- Holds one V plate of a commutator tester at an adjustable height. 120 a year.
- Heights from the base plate; depths from the support foot's inner face.
- Foot: vertical groove 20 wide, 7 deep, up to height 124; M6 thread in its floor at 107. The rail below reaches 65.
- Adjustment: 20 down, 8 up, clamped by that screw with a 12 mm washer.
- V plate: 50 wide, from 188 to 221, on a face 5 mm in front of the foot; M4 screws at ±18, height 199. Its V is 23.3 wide at the top, root at 209.3.
- Back face of the right-hand one: end-stop block 20 wide, M4 screws at heights 164 and 176. A 10 mm stop rod passes through at height 215, on the middle plane.
- Load: 20 N down on the V.
- The probe's stand is mostly steel. Readings are in micrometres, at 15 to 30 °C.

The V must keep its height against a steel probe stand. From the clamp screw to the work axis is 108 mm, and over 5 °C aluminium would grow about 6 µm more than steel, so I use C45, milled and nickel plated.

It is a flat T, 12 mm thick: 7 mm sits in the groove and 5 mm stands proud for the V plate. The stem is 19.94 mm wide, which slides in the 20 mm groove with little tilt. The head widens to 50 mm to back the whole plate, with 3 mm fillets where it meets the stem.

The head's own 90° notch is 30 mm wide, so the shaft touches only the hardened plate. It also leaves 9/√2 − 5 = 1.4 mm round the stop rod.

A slot 34 × 6.6 mm gives the 28 mm of travel, and its ends meet the screw. At the lowest setting the stem's end, at 68, still clears the rail by 3 mm. Both uprights carry the end-stop threads, so one part serves both sides.

CAD program (OpenSCAD, mm):

```openscad
// Upright.

$fn = 96;

M4_PITCH = 0.7;
M4_TAP_DRILL = 3.3;
M6_CLEARANCE = 6.6;
DRILL_POINT = 0.3;  // length of a 118 degree point, in diameters
UPRIGHT_T = 12;
UPRIGHT_W = 20;
UPRIGHT_BACK = 7;  // depth of the foot's groove
UPRIGHT_FACE = UPRIGHT_BACK - UPRIGHT_T;
UPRIGHT_PLAY = 0.06;
UPRIGHT_BOTTOM = 88;
UPRIGHT_TOP = 221;
UPRIGHT_SCREW_H = 107;
UPRIGHT_TRAVEL = [-20, 8];
HEAD_W = 50;
HEAD_BOTTOM = 178;
HEAD_NOTCH_W = 30;
HEAD_FILLET = 3;
VEE_SCREWS = [[-18, 199], [18, 199]];
VEE_THREAD_L = 6.5;
STOP_BLOCK_SCREWS_H = [164, 176];
eps = 0.01;

// Flat-bottomed or through hole, down from the origin.
module bore(d, depth) {
    translate([0, 0, -depth])
        cylinder(d = d, h = depth + eps);
}

// Blind hole that ends in the drill's point.
module drill(d, depth) {
    rotate_extrude()
        polygon([
            [0, -depth - DRILL_POINT * d],
            [d / 2, -depth],
            [d / 2, eps],
            [0, eps]
        ]);
}

// Blind tapped M4 hole, drilled three pitches deeper than the thread.
module tap_m4(depth) {
    bore(4, depth);
    drill(M4_TAP_DRILL, depth + 3 * M4_PITCH);
}

// Upright slot, centred on the origin.
module slot(length, width) {
    hull()
        for (s = [-1, 1])
            translate([0, s * (length - width) / 2])
                circle(d = width);
}

stem = (UPRIGHT_W - UPRIGHT_PLAY) / 2;
root = UPRIGHT_TOP - HEAD_NOTCH_W / 2;
half = [
    [stem, UPRIGHT_BOTTOM],
    [stem, HEAD_BOTTOM],
    [HEAD_W / 2, HEAD_BOTTOM],
    [HEAD_W / 2, UPRIGHT_TOP],
    [HEAD_NOTCH_W / 2, UPRIGHT_TOP]
];

module outline() {
    difference() {
        // fillets in the inner corners: under the head and at the notch's root
        offset(r = -HEAD_FILLET)
            offset(delta = HEAD_FILLET)
                polygon(concat(
                    half,
                    [[0, root]],
                    [for (i = [len(half) - 1 : -1 : 0]) [-half[i][0], half[i][1]]]
                ));
        // the M6 screw meets the slot's ends
        translate([0, UPRIGHT_SCREW_H - (UPRIGHT_TRAVEL[0] + UPRIGHT_TRAVEL[1]) / 2])
            slot(UPRIGHT_TRAVEL[1] - UPRIGHT_TRAVEL[0] + 6, M6_CLEARANCE);
    }
}

module upright() {
    difference() {
        translate([UPRIGHT_FACE, 0, 0])
            rotate([90, 0, 90])
                linear_extrude(height = UPRIGHT_T)
                    outline();

        for (p = VEE_SCREWS)
            translate([UPRIGHT_FACE, p[0], p[1]])
                rotate([0, -90, 0])
                    tap_m4(VEE_THREAD_L);

        for (z = STOP_BLOCK_SCREWS_H)
            translate([UPRIGHT_BACK, 0, z])
                rotate([0, 90, 0])
                    bore(4, UPRIGHT_T + eps);
    }
}

upright();
```
